Main hull of a towed river float, 200 a year, for fresh water and sun. Datum: transom y 0, centre line x 0, bottom z 0. A 165 mm instrument passes upright through it at y 662, open to the water. A level frame sits round that at z 160, on M6 screws at x ±72, y 579 and x ±48, y 767. A hatch ring, spigot 152 mm, sits at y 460, z 148, leaning 6° aft, on six M4 through screws at radius 84. From its centre, in its plane, deck fittings stand at (-42, 100) and (-22, 102), both M12, (-61, 104), M8, and (68, 82), M16. Side handles take M6 screws at y 435 and 605, z 126. Four spare M6 threads face up at x ±60, y 19 and 43, z 100. A 2.4 kg battery stands on the bottom near y 477. One handle lifts 180 N; the frame brings 72 N m of pitching.

A closed hull with a hole through it, 200 times a year, suits rotomoulding in HDPE with a 4 mm wall. Deck, bottom and well come out as one piece, so the well needs no seal. It is 170 mm across at its waist, 96 mm up, and widens 1.5° both ways to leave the mould; the sides have 2°.

The bottom is flat under battery and instrument, and the deck is level for the frame, then falls aft for the hatch. The twelve M6 threads are brass inserts; the wall closes round each hexagon and into its waist, so they can neither turn nor pull out. Each handle's forward seat stands 9 mm further out than the aft one, which keeps its insert clear of the well and leaves the powder a way through. The sides are scooped for fingers.

Shrinkage would scatter moulded holes, so the 153 mm hatch opening and its six 4.5 mm holes are cut afterwards from one zero.

CAD program (build123d, mm):

```python
"""Centre hull."""

import functools
import math
from build123d import *

HULL_WALL = 4
GATHER = 0.3  # away from the flats the wall is drawn so much thicker, for the powder that gathers in inside corners
DRAFT = 2  # of the sides, both ways from the sheer, where the mould parts
NOSE_R, RIM_R, EDGE_R = 4, 3, 2
OVERHANG = 12  # the lines run this far past the transom
TRANSOM_RAKE, TRANSOM_BEVEL, TRANSOM_R = 30, 35, 12
TRANSOM_KNUCKLE = 8  # the rake begins so far below the sheer
CENTRE_LINES = [
    (0, 86, 60, 92, 121, 0.45, 0.7, 3, 3),
    (140, 95, 48, 92, 126, 0.5, 0.66, 3, 4),
    (290, 103, 22, 93, 131, 0.65, 0.72, 3, 4),
    (340, 105, 13, 93, 134, 0.75, 0.8, 3, 3),
    (400, 106, 2, 94, 151, 0.95, 0.94, 3, 1),
    (470, 107, -3, 95, 165, 1, 1, 3, 1),
    (570, 109, -3, 96, 176, 1.05, 1.08, 3, 1),
    (660, 110, -3, 96, 182, 1.12, 1.14, 3, 1),
    (760, 97, -3, 97, 172, 0.95, 1.05, 4, 1),
    (860, 84, 1, 100, 159, 0.7, 0.95, 10, 3),
    (960, 68, 14, 104, 149, 0.55, 0.85, 15, 7),
    (1060, 44, 59, 109, 139, 0.5, 0.55, 18, 18),
    (1140, 21, 88, 113, 129, 0.5, 0.52, 16, 16),
    (1200, 6, 108, 115, 121, 0.55, 0.55, 4, 4),
]
INSERTS = {6: (11, 8.5, 11, 9), 5: (11, 8.5, 11, 9)}
INSERT_COLLAR, INSERT_WAIST_L = 2.5, 3  # the melt closes into the waist and round the hexagon
BOSS_FLARE = 0.8  # where a boss grows out of a flat wall
DECK_Z, DECK_BREAK, DECK_SLOPE, SLOPE_END = 160, 574, 6, 338  # level round the well, falling aft under the hatch
WELL_Y, WELL_D, WELL_DRAFT, WELL_WAIST = 662, 170, 1.5, 96  # takes instruments to 168, and opens in the flat of the bottom
HATCH_Y, HATCH_CUT, HATCH_CUT_DEPTH = 460, 153, 16
STERN_STEP, SHELF_Z, SHELF_X, NOTCH_Z, NOTCH_W = 53, 100, 39, 105, 39
STERN_SCREW_X, STERN_SCREW_Y = 60, (19, 43)
HANDLE_X = 94
HANDLE_Y = 520
HANDLE_Z = 126
HANDLE_LEAN = 4
HANDLE_PITCH = 170
HANDLE_STEP, HANDLE_SEAT_L = 9, 60  # the forward end stands on a shallow seat of its own, clear of the well
SCOOP_Y, SCOOP_BELOW, SCOOP_DRAFT, RECESS_DRAFT = (414, 580), 16, 42, 8
FRAME_SCREWS = ((72, -83), (48, 105))  # about the well's centre
RING_SCREW_R = 84
SWITCH_AT = (-42, 100)
LAMP_AT = (-61, 104)
BREATHER_AT = (-22, 102)
DECK_SOCKET_AT = (68, 82)
DECK_HOLES = [(SWITCH_AT, 12.2), (LAMP_AT, 8.2), (BREATHER_AT, 12.2), (DECK_SOCKET_AT, 16.2)]
M6 = 6
M4_CLEAR = 4.5
SIDES = (1, -1)  # starboard, port
DOWN = (Align.CENTER, Align.CENTER, Align.MAX)


def sin(angle):
    return math.sin(math.radians(angle))


def cos(angle):
    return math.cos(math.radians(angle))


def tan(angle):
    return math.tan(math.radians(angle))


RING_SCREWS = [(RING_SCREW_R * cos(a), RING_SCREW_R * sin(a)) for a in range(30, 360, 60)]
HATCH = Location((0, HATCH_Y, DECK_Z - (DECK_BREAK - HATCH_Y) * tan(DECK_SLOPE)), (DECK_SLOPE, 0, 0))
HANDLES = [Plane((s * HANDLE_X, HANDLE_Y, HANDLE_Z), x_dir=(0, 1, 0), z_dir=(s * cos(HANDLE_LEAN), 0, sin(HANDLE_LEAN))).location for s in SIDES]
FRAME_SEATS = [Pos(s * x, WELL_Y + y, DECK_Z) for s in SIDES for x, y in FRAME_SCREWS]
STERN_SEATS = [Pos(s * STERN_SCREW_X, y, SHELF_Z) for s in SIDES for y in STERN_SCREW_Y]
HANDLE_ENDS = [(HANDLE_PITCH / 2, 0, HANDLE_STEP), (-HANDLE_PITCH / 2, 0, 0)]
HANDLE_SEATS = [handle * Pos(*end) for handle in HANDLES for end in HANDLE_ENDS]
CENTRE_SEATS = FRAME_SEATS + STERN_SEATS + HANDLE_SEATS
CENTRE_INSERTS = [(seat, M6, BOSS_FLARE) for seat in CENTRE_SEATS]


def station(lines, y):
    """The row at y, on fair curves that never overshoot the given rows."""
    rates = [[(v - u) / (b[0] - a[0]) for u, v in zip(a, b)] for a, b in zip(lines, lines[1:])]
    slopes = [rates[0], *([2 * p * q / (p + q) if p * q > 0 else 0 for p, q in zip(a, b)] for a, b in zip(rates, rates[1:])), rates[-1]]
    k = max(0, min(sum(row[0] <= y for row in lines) - 1, len(lines) - 2))
    step = lines[k + 1][0] - lines[k][0]
    t = (y - lines[k][0]) / step
    return [(1 + 2 * t) * (1 - t) ** 2 * a + t * (1 - t) ** 2 * step * p + t * t * (3 - 2 * t) * b + t * t * (t - 1) * step * q
            for a, b, p, q in zip(lines[k], lines[k + 1], slopes[k], slopes[k + 1])]


def poles(half, high, full, slope):
    """A quarter section, from the sheer to the centre line."""
    rise = (high - half * tan(slope)) / (1 - tan(slope) * tan(DRAFT))
    side, corner, middle = Vector(half, 0), Vector(half - rise * tan(DRAFT), rise), Vector(0, high)
    return [side, side + (corner - side) * full, middle + (corner - middle) * full, middle]


def quarter(lines, y, way, wall):
    """The starboard deck (way 1) or bottom (way -1) at y, one wall inside the skin."""
    def skin(at):
        _, half, keel, sheer, crown, deck_full, bottom_full, ridge, deadrise = station(lines, at)
        return (half, crown - sheer, deck_full, ridge, sheer) if way > 0 else (half, sheer - keel, bottom_full, deadrise, sheer)

    def bulge(half, high, full, slope, sheer):
        a, b, c, d = poles(half, high, full, slope)
        return ((a + b * 3 + c * 3 + d) / 8 + Vector(0, way * sheer)).dot(square)

    here, ahead = skin(y), skin(y + 1)
    half, high, full, slope, sheer = here
    if wall:
        square = Vector(high, half).normalized()
        half -= wall * math.hypot(1, ahead[0] - half)
        high -= wall * math.hypot(1 / cos(slope), ahead[1] - high + way * (ahead[4] - sheer))
        wanted = bulge(*here) - wall * math.hypot(1, bulge(*ahead) - bulge(*here))
        lean, fat = (bulge(half, high, f, slope, sheer) for f in (0, 1))
        full = min(max((wanted - lean) / (fat - lean), 0.3), 1.25)
    return [Vector(p.X, y, sheer + way * p.Y) for p in poles(half, high, full, slope)]


def section(lines, y, wall):
    deck, bottom = quarter(lines, y, 1, wall), quarter(lines, y, -1, wall)
    return Wire([Edge.make_bezier(*deck), Edge.make_line(deck[-1], bottom[-1]), Edge.make_bezier(*bottom[::-1])])


def on_skin(edges):
    """Those edges of a half hull that lie neither in its middle plane nor in its raw aft end."""
    return [edge for edge in edges if edge.position_at(0.5).X > 0.01 and edge.position_at(0.5).Y > 1 - OVERHANG]


def half_hull(lines, wall, count):
    """The starboard half before its transom and recesses: the skin (wall 0) or the room inside it."""
    length = OVERHANG + lines[-1][0] - wall
    with BuildPart() as hull:
        add(Solid.make_loft([section(lines, length * k / count - OVERHANG, wall) for k in range(count + 1)]))
        if not wall:
            fillet(on_skin(hull.faces().sort_by(Axis.Y)[-1].edges()), NOSE_R)
    return hull.part


def astern(lines, wall):
    """All that lies behind the transom, which is raked below the sheer and bevelled above it."""
    low, high = lines[0][3] - TRANSOM_KNUCKLE + wall * tan(TRANSOM_RAKE / 2), lines[0][3] + 12 - wall * tan(TRANSOM_BEVEL / 2)
    with BuildPart() as part:
        with BuildSketch(Plane.YZ) as profile:
            Polygon((-30, 0), (wall + low * tan(TRANSOM_RAKE), 0), (wall, low), (wall, high), (wall + 50 * tan(TRANSOM_BEVEL), high + 50), (-30, high + 50), align=None)
            fillet(profile.vertices().group_by(Axis.X)[1], TRANSOM_R - wall)
        extrude(amount=120, both=True)
    return part.part


def recessed(hull, cutter, radius):
    """The hull less the cutter, with the new rim rounded."""
    cut = (hull - cutter).solid()
    rim = on_skin(new_edges(hull, cutter, combined=cut)) if radius else []
    return cut.fillet(radius, rim) if rim else cut


def block(width, length, height, draft, radius, grow):
    """A drafted block with round edges, its floor on z = 0, grown all round."""
    spread = grow * (1 / cos(draft) - tan(draft))
    with BuildPart() as part:
        with BuildSketch(Plane.XY.offset(-grow)):
            RectangleRounded(width + 2 * spread, length + 2 * spread, 1.5 * radius + spread)
        extrude(amount=height + grow, taper=-draft)
        fillet(part.faces().sort_by(Axis.Z)[0].edges(), radius + grow)
    return part.part


def insert_body(d, proud=0):
    """The outside of an insert, with its face on z = 0; proud, it includes the mould's spot on which that face is bolted."""
    flats, waist, length, _ = INSERTS[d]
    with BuildPart() as body:
        with BuildSketch(Plane.XY.offset(proud)):
            RegularPolygon(flats / 2, 6, major_radius=False)
        extrude(amount=-length - proud)
        with BuildSketch(Plane.XY.offset(-INSERT_COLLAR)):
            Circle(flats)
            Circle(waist / 2, mode=Mode.SUBTRACT)
        extrude(amount=-INSERT_WAIST_L, mode=Mode.SUBTRACT)
    return body.part


def boss(d, flare, wall):
    """What the wall forms round an insert."""
    flats, _, length, _ = INSERTS[d]
    with BuildPart() as one:
        with BuildSketch(Plane.XY.offset(2)) as around:
            RegularPolygon(flats / 2 + wall, 6, major_radius=False)
            fillet(around.vertices(), wall + GATHER)
        extrude(amount=-length - 2 - wall)
        fillet(one.faces().sort_by(Axis.Z)[0].edges(), wall)
        if flare:
            extrude(around.sketch.moved(Pos(0, 0, -2 - wall - flare)), amount=flare + 1, taper=-45)
    return one.part


@functools.cache
def centre_body(wall):
    """The centre hull as a solid: its skin (wall 0) or the room inside."""
    rim, edge, flat = (0, 0, HULL_WALL) if wall else (RIM_R, EDGE_R, 0)
    with BuildPart() as flats:  # the deck is level for the mount frame and falls aft for the hatch; the bottom is flat under battery and profiler
        with BuildSketch(Plane.YZ):
            deck = DECK_Z - flat
            Polygon((SLOPE_END, deck - (DECK_BREAK - SLOPE_END) * tan(DECK_SLOPE)), (DECK_BREAK, deck), (900, deck), (900, 200), (SLOPE_END, 200), align=None)
            Polygon((SLOPE_END, -20), (900, -20), (900, flat), (SLOPE_END, flat), align=None)
        extrude(amount=120, both=True)
    with BuildPart() as well:  # open to the water, drafted both ways from its waist
        with BuildSketch(Plane.YZ):
            waist = WELL_D / 2 + wall
            mouth = waist + 110 * tan(WELL_DRAFT)
            Polygon((0, -110), (mouth, -110), (waist, 0), (mouth, 110), (0, 110), align=None)
        revolve(axis=Axis.Z)
    scoop = HANDLES[0] * Pos(sum(SCOOP_Y) / 2 - HANDLE_Y, 40 - SCOOP_BELOW, 0) * block(SCOOP_Y[1] - SCOOP_Y[0], 80, 25, SCOOP_DRAFT, 5, wall)
    seat = HANDLE_SEATS[0] * Pos(-10, 24, 0) * block(HANDLE_SEAT_L, 80, 25, SCOOP_DRAFT, 5, wall)
    shelf, notch = (block(width, 2 * STERN_STEP, 40, RECESS_DRAFT, RIM_R, wall) for width in (80, NOTCH_W))
    half = half_hull(CENTRE_LINES, wall, 30)
    for cutter, radius in ((Pos(0, 0, NOTCH_Z) * notch, rim), (Pos(SHELF_X + 40, 0, SHELF_Z) * shelf, rim), (seat, rim), (scoop, rim),
                           (astern(CENTRE_LINES, wall), edge), (flats.part, 0), (Pos(0, WELL_Y, WELL_WAIST) * well.part, rim)):
        half = recessed(half, cutter, radius)
    with BuildPart() as hull:
        add(half)
        mirror(about=Plane.YZ)
    return hull.part


@functools.cache
def moulding(body, wall, *inserts):
    """A hull as it leaves the mould: an even wall, which also closes round each insert."""
    skin = body(0).cut(*[seat * insert_body(d, 2) for seat, d, _ in inserts])
    room = body(wall + GATHER).cut(*[seat * boss(d, flare, wall) for seat, d, flare in inserts])
    return skin - room


shell = moulding(centre_body, HULL_WALL, *CENTRE_INSERTS)
with BuildPart() as hull:
    add(shell)
    with Locations(HATCH * Pos(0, 0, 1)):
        Cylinder(HATCH_CUT / 2, HATCH_CUT_DEPTH + 1, align=DOWN, mode=Mode.SUBTRACT)
    with BuildSketch(Plane(HATCH).offset(1)):
        for at, d in DECK_HOLES:
            with Locations(at):
                Circle(d / 2)
        with Locations(*RING_SCREWS):
            Circle(M4_CLEAR / 2)
    extrude(amount=-HULL_WALL - 2, mode=Mode.SUBTRACT)

result = hull.part
```
